The two ends of an open HTD 3M lift belt, 9 mm wide, meet at a robot's carriage and must be held there by their teeth against a flat holder, under the motor's pull of 75 N (0.86 N m at 11.46 mm). The upper end also carries the 27 N of a counterweight, which hangs on it over the idler, and both ends carry the tension that the belt keeps on its slack side. Two M3 screws, 12 mm apart on a vertical line, come through the holder; the belt's middle runs 6.5 mm to the right of them, its back is 1.18 mm thick, a ball block stands 4 mm to their left, and the column's face is 5.1 mm behind the belt's lands. At the top of the stroke the idler's axis is 27.5 mm above the screws' middle and 11.1 mm behind the lands, its flanges are 25.8 mm across and 10 mm apart, and a rubber stop may give another 1.6 mm; 150 a year.

Each belt end gets five teeth, so at the upper end a tooth carries (75 + 27) / 5 = 20.4 N, besides its share of the slack side's tension. Ten grooves at 3 mm pitch make the clamp 31 mm long. It is milled from 6061 aluminium and anodised.

That length brings its upper end close to the idler. With the stop squeezed, the end's rear corner lies √(10.4² + 7.1²) = 12.6 mm from the idler's axis, inside the flange radius of 12.9 mm. The outer 6.5 mm at each end is therefore an arm only 8.6 mm wide, which passes between the flanges. 

The plate is 4 mm thick. It leaves 1.1 mm to the column, gives the M3 screws 4 mm of thread and keeps 2.7 mm of metal under the 1.3 mm grooves. A heel 1 mm high stands on the far side of the screws from the belt. It stops the clamp from tipping and is a little lower than the belt's back, so the belt is squeezed first.

By themselves, the six inner grooves wouldn't take the belt's full width. Their half-round ends reach full width only 3 mm to the right of the screws, while the belt's edge lies at 2 mm, so the last 1 mm of six teeth would jam on the metal. A channel 1.3 mm deep therefore crosses these ends, from 1.9 to 3.1 mm to the right of the screws' line, and runs out into the next groove above and below. It leaves 0.4 mm to the threads, and the six teeth bear on the 7.7 mm of groove beyond it.

The part in CadQuery (millimetres):

```python
"""End clamp. The origin is midway between the screws, level with the belt's lands; x points right, y up and z forward to the holder."""

import cadquery as cq

PITCH = 3
GROOVE_W = 1.9
GROOVE_H = 1.3
CLAMP_T = 4
END_CLAMP_L = 31


def block(x0, x1, y0, y1, z0, z1):
    return cq.Workplane("XY").box(x1 - x0, y1 - y0, z1 - z0, centered=False).translate((x0, y0, z0))


def slots(points, d, play, z0, z1):
    return cq.Workplane("XY", origin=(0, 0, z0)).pushPoints(points).slot2D(play + d, d).extrude(z1 - z0)


clamp = (
    block(-3.5, 10.8, -9, 9, -CLAMP_T, 0)
    .union(block(2.2, 10.8, -END_CLAMP_L / 2, END_CLAMP_L / 2, -CLAMP_T, 0))
    .edges("|Z")
    .edges(cq.selectors.BoxSelector((2.1, -9.1, -CLAMP_T), (2.3, 9.1, 0)))
    .fillet(2.2)
)
clamp = clamp.union(block(-3.5, -2.2, -9, 9, 0, 1))  # heel

# take the belt's teeth
clamp = clamp.cut(slots([(8, PITCH * (k - 2.5)) for k in range(6)], GROOVE_W, 10, -GROOVE_H, 1))
clamp = clamp.cut(slots([(6, side * PITCH * k) for side in (-1, 1) for k in (3.5, 4.5)], GROOVE_W, 14, -GROOVE_H, 1))
clamp = clamp.cut(block(1.9, 3.1, -3.5 * PITCH, 3.5 * PITCH, -GROOVE_H, 1))  # clears the teeth's ends at the belt's edge

result = clamp.copyWorkplane(cq.Workplane("XY")).pushPoints([(0, -6), (0, 6)]).hole(3, CLAMP_T)
```
